Two full-height PCIe brackets have to be held at the rear of a server, in a part that lifts out with its riser cage. x runs rearwards from the rear panel's outer face, y from the middle, z from the underside.

- Brackets are 120 long, 18.42 wide and 0.8 thick, tips 10.2 wide. Outer faces are at x -1, middles at z 10.6 and 30.92, tab undersides at y 204.2, tips ending at y 84.2.
- One M3 screw at x 4.08, z 19.81 clamps both tabs through a loose plate, 10 x 28 x 1, under its head. The upper tab's lower edge, at z 24.5, needs a rest.
- The cage's plate, underside at z 40.6, joins on top and reaches x 7 between y 105 and 200.
- The rear panel ends at y 83.2, the floor's top is at z 1. A chassis post fills y 82 to 103 from x 6.2.

Cards weigh up to 0.5 kg and slide in sideways, their connectors passing the openings. 3,000 a year.

The frame is one folded piece of 1.0 mm galvanised steel, punched and bent. Nothing fastens it to the chassis, so it rises with the cage.

Its plate lies at x -1 to 0, directly behind the brackets. Two windows, 96.5 x 12.1, give the cards' connectors room to move sideways. At each tip a lanced hook leaves 0.9 mm for the 0.8 bracket, so a single screw at the other end is enough.

A side flange, 12 deep, is the seat for the tabs. It has a 4.2 mm hole for a clinched M3 thread. That hole's edge is only 1.2 mm from the bend, where a punched hole would distort, so it is drilled after folding. A half-sheared peg, 2 mm across, supports the upper tab's edge.

The top flange turns rearwards under the cage's plate for spot welds. It stops at x 5 beside the chassis post and reaches 7 beyond it. The bar between the windows also has an 86 x 1 slit.

CAD program (OpenSCAD, mm):

```openscad
/*
Tall frame. It lifts out with the long cage, and so do the cards' brackets.

The rear panel's outer face, the brief's x = 0, lies at x = 826 here; y and z are the brief's.
*/

$fn = 96;
eps = 0.01;

// chassis sheet and its inside bend radius
T = 1;
R = 0.8;
RELIEF = 1.5;
REAR = 826;
LIP_END = 833;
CLINCH_HOLE = 4.2;
POST_SPAN = [82, 103];
CAGE_TOP = 41.6;
BLANK_T = 0.8;
BLANK_W = 18.42;
BLANK_TAB = 12;
TALL_L = 120;
TALL_SEAT = 204.2;
TALL_Z = [10.6, 10.6 + 20.32];
BLANK_SCREW_X = REAR - T + 5.08;
BLANK_NOTCH = BLANK_W / 2;  // the tab's notch lies at the bracket's edge
BLANK_EAR = [-6.4, 11.4];
PORT_H = 12.1;
PORT_START = 4;
TALL_PORT = 96.5;
TALL_SLIT = 86;  // in the bar between the tall windows
HOOK = [4, 6];
HOOK_H = T + BLANK_T + 0.1;
PEG = [2, 0.6];
PEG_AT = [REAR + 8, BLANK_EAR[0] - 1.1];  // the upper bracket's tab stands on a half-sheared peg
TALL_HOOKS = [for (z = TALL_Z) [TALL_SEAT - TALL_L + 4, z - 4.8]];
PANEL_END = 83.2;

start = PANEL_END + 0.4;
top = CAGE_TOP - T;
bend = R + T;
lip_end = TALL_SEAT - R - 2 * T;
tab_height = top - R - 2 * T - RELIEF;
lip_start = POST_SPAN[1] + 2;

function bend_arc(r, from, to, steps = 24) = [
    for (i = [0:steps])
        let (a = from + (to - from) * i / steps)
        [bend + r * cos(a), -bend + r * sin(a)]
];

// A folded edge of the sheet, drawn from its outer corner: x runs along the flange, y out of the sheet's edge.
module flange(length, reach) {
    linear_extrude(length)
        polygon(concat(
            [[T, -bend - eps], [0, -bend - eps]],
            bend_arc(bend, 180, 90),
            [[reach, 0], [reach, -T]],
            bend_arc(R, 90, 180)
        ));
}

// an opening through the sheet, centred on y and z
module opening(y, z, width, height) {
    translate([REAR - T / 2, y, z])
        cube([T + 2 * eps, width, height], center = true);
}

// a profile in x and z, as wide as a hook and drawn from its root
module at_hook(hook) {
    translate([REAR, hook[0], hook[1] - HOOK[1] / 2])
        rotate([90, 0, 0])
            linear_extrude(HOOK[0], center = true)
                children();
}

module hook_profile() {
    end = HOOK[1] - 0.41 * HOOK_H;
    polygon([
        [0, -eps],
        [0, 0],
        [-HOOK_H, HOOK_H],
        [-HOOK_H, end],
        [-HOOK_H - T, end],
        [-HOOK_H - T, HOOK_H],
        [-T, 0],
        [-T, -eps]
    ]);
}

module peg() {
    translate([PEG_AT[0], TALL_SEAT - eps, TALL_Z[1] + PEG_AT[1]])
        rotate([-90, 0, 0])
            cylinder(d = PEG[0], h = PEG[1] + eps);
}

difference() {
    union() {
        // the sheet, with the relief between its two flanges
        translate([REAR - T, 0, 0])
            rotate([90, 0, 90])
                linear_extrude(T)
                    polygon([
                        [start, T],
                        [TALL_SEAT - bend, T],
                        [TALL_SEAT - bend, T + tab_height],
                        [lip_end, T + tab_height],
                        [lip_end, top - bend],
                        [start, top - bend]
                    ]);

        // the upper flange with its wider lip, and the flange for the brackets' tabs
        translate([REAR - T, lip_end, top])
            rotate([90, 0, 0])
                flange(lip_end - start, 6);
        translate([REAR + 4, lip_start, top - T])
            cube([LIP_END - REAR - 4, lip_end - lip_start, T]);
        translate([REAR - T, TALL_SEAT, T])
            flange(tab_height, BLANK_TAB);
    }

    // the slot frame's windows
    for (z = TALL_Z)
        opening(TALL_SEAT - PORT_START - TALL_PORT / 2, z, TALL_PORT, PORT_H);

    // the hooks for the brackets' tips: cut on three sides, they step up and run on
    for (hook = TALL_HOOKS)
        at_hook(hook)
            translate([-T - eps, 0])
                square([T + 2 * eps, HOOK[1]]);

    // the hole for the screw and the peg
    translate([BLANK_SCREW_X, TALL_SEAT + eps, TALL_Z[0] + BLANK_NOTCH])
        rotate([90, 0, 0])
            cylinder(d = CLINCH_HOLE, h = T + 2 * eps);
    translate([0, -T, 0])
        peg();

    // the slit between the windows
    opening(TALL_SEAT - PORT_START - TALL_SLIT / 2, (TALL_Z[0] + TALL_Z[1]) / 2, TALL_SLIT, T);
}

for (hook = TALL_HOOKS)
    at_hook(hook)
        hook_profile();

peg();
```
